- Holds the top and bottom plates of a small quadcopter frame 25 mm apart, face to face.
- Datum: its own axis, at the bottom plate's top face.
- Each plate is 2 mm thick and is held by one M3 × 8 screw on the axis, from outside. The screws are undone often for repairs.
- On two of the four, soft camera rings with a 4.8 mm bore grip the outside, from 0.2 to 3.7 mm off each plate. They need a 5 mm diameter and must slide on from one end.
- At the closest post, a propeller's sweep passes 6.3 mm from the axis.
- Load: up to 3 N along the axis, when the battery's 6 N sits over one pair, plus knocks and motor vibration.
- Every gram counts.
- Quantity: 1,000 a year.

Threads that are undone often and a low mass suit aluminium 6061-T6. Bright bar at the finished 5 mm needs no turning outside but its end chamfers, and gives the camera rings their seat directly. It is knurled between the plain ends, then anodised.

An M3 × 8 screw through a 2 mm plate enters 6 mm, twice its diameter, so each end has 7.5 mm of full thread. The tap runs to 9 mm and the drill to 10.5 mm, which leaves room for the tap's lead. Both drill points together still leave a 2.5 mm web in the middle, so two blind holes fit in 25 mm. The wall outside the thread is 1 mm, ample for 3 N.

A 0.3 mm chamfer at each end helps the rings over the edge, and a 3.4 mm mouth leads the screw in. Both ends are alike, so the post cannot be fitted upside down.

The model, in OpenSCAD:

```openscad
// Standoff. Round spacer, tapped M3 at both ends.

$fn = 96;
eps = 0.01;

post_d = 5;
post_l = 25;
post_thread = 3;
post_pitch = 0.5;
post_thread_l = 7.5;  // full thread; a screw enters 6, and 6.5 at most
post_tap_l = post_thread_l + 3 * post_pitch;  // to the tip of the tap's lead
post_drill_l = post_tap_l + 3 * post_pitch;
post_drill = post_thread - post_pitch;
drill_point = 118;
post_chamfer = 0.3;
post_mouth = 3.4;  // lead-in of the thread

point = post_drill / 2 / tan(drill_point / 2);

module body() {
    rotate_extrude()
        polygon([
            [0, 0],
            [post_d / 2 - post_chamfer, 0],
            [post_d / 2, post_chamfer],
            [post_d / 2, post_l - post_chamfer],
            [post_d / 2 - post_chamfer, post_l],
            [0, post_l]
        ]);
}

module tapped_hole() {
    rotate_extrude()
        polygon([
            [0, -eps],
            [post_mouth / 2, -eps],
            [post_mouth / 2, 0],
            [post_thread / 2, (post_mouth - post_thread) / 2],
            [post_thread / 2, post_tap_l],
            [post_drill / 2, post_tap_l],
            [post_drill / 2, post_drill_l],
            [0, post_drill_l + point]
        ]);
}

difference() {
    body();
    tapped_hole();
    translate([0, 0, post_l])
        mirror([0, 0, 1])
            tapped_hole();
}
```
